A servo motor turns a screwdriver bit directly. This piece couples the two. Distances run down from the motor's flange face.

- Motor shaft: 14 mm across, ending at 30 mm, with a keyway 5 mm wide and 3 mm deep from 8 to 28 mm.
- Bit: round shank 4 × 100 mm, its top against the shaft's end. A flat 1.5 mm from its axis runs from 34 to 40 mm. Bits wear and must come out with a hex key.
- The bit runs in a nose bore of 4.5 mm and must not rub.
- Speed is 3,000 rpm. The motor is rated at 1.27 N m, screws are tightened to at most 1.2 N m, and the push on the bit reaches 83 N.
- The motor's mounting plate ends at 10 mm. With the driver fully lowered, the nose's bracket begins at 44 mm.
- 600 a year, for two-shift use indoors.

At 3,000 rpm the bit has only 0.25 mm of room on each side in the nose. Both bores, 14 mm for the shaft and 4 mm for the bit, are therefore finished in one chucking and share one axis.

The holder reaches from 12 to 43 mm. That leaves 2 mm to the motor's plate and 1 mm to the nose's bracket at full stroke, and gives the shaft 18 mm of bore and the bit 13 mm. The bit's top bears on the shaft's end, so the 83 N push does not load the screws.

Two M4 set screws stand in the shaft's keyway. They cannot slip round the shaft, and no key is needed. A third presses on the bit's flat and is all that must be loosened to change it. The outside is 22 mm, which leaves a 4 mm wall round the shaft for threads and keeps every screw below the surface.

It is turned from stainless bar and passivated, so no coating changes the bores.

The model, in build123d:

```python
"""Bit holder."""

from build123d import *

BACK = (0, 1, 0)
DOWN = (0, 0, -1)
UP = (0, 0, 1)
CUT = Mode.SUBTRACT
ON_BASE = (Align.CENTER, Align.CENTER, Align.MIN)


def grid(xs, ys, zs):
    """Every point with these coordinates; a plain number stands for one."""
    xs, ys, zs = [v if isinstance(v, (list, tuple)) else [v] for v in (xs, ys, zs)]
    return [(x, y, z) for x in xs for y in ys for z in zs]


DRIVER_SHAFT = 14
DRIVER_SHAFT_L = 30
HOLDER_D, HOLDER_Z, HOLDER_CHAMFER, HOLDER_SCREWS, BIT_SCREW = 22, (-43, -12), 0.8, (-17, -25), -37
BIT_D = 4


def at(point, way=UP, x=None):
    """A place whose z points along way."""
    return Plane(point, x_dir=x, z_dir=way).location


def rounds(points, way, d, length, mode=Mode.ADD):
    with Locations(*[at(p, way) for p in points]):
        Cylinder(d / 2, length, align=ON_BASE, mode=mode)


def drill(points, way, d, depth):
    rounds(points, way, d, depth, CUT)


with BuildPart() as holder:
    rounds([(0, 0, HOLDER_Z[0])], UP, HOLDER_D, HOLDER_Z[1] - HOLDER_Z[0])
    chamfer(holder.edges().filter_by(GeomType.CIRCLE), HOLDER_CHAMFER)
    drill([(0, 0, HOLDER_Z[1])], DOWN, DRIVER_SHAFT, DRIVER_SHAFT_L + HOLDER_Z[1])
    drill([(0, 0, HOLDER_Z[0])], UP, BIT_D, HOLDER_Z[1] - HOLDER_Z[0])
    drill(grid(0, 0, (*HOLDER_SCREWS, BIT_SCREW)), BACK, 4, HOLDER_D)  # M4 set screws

result = holder.part
```
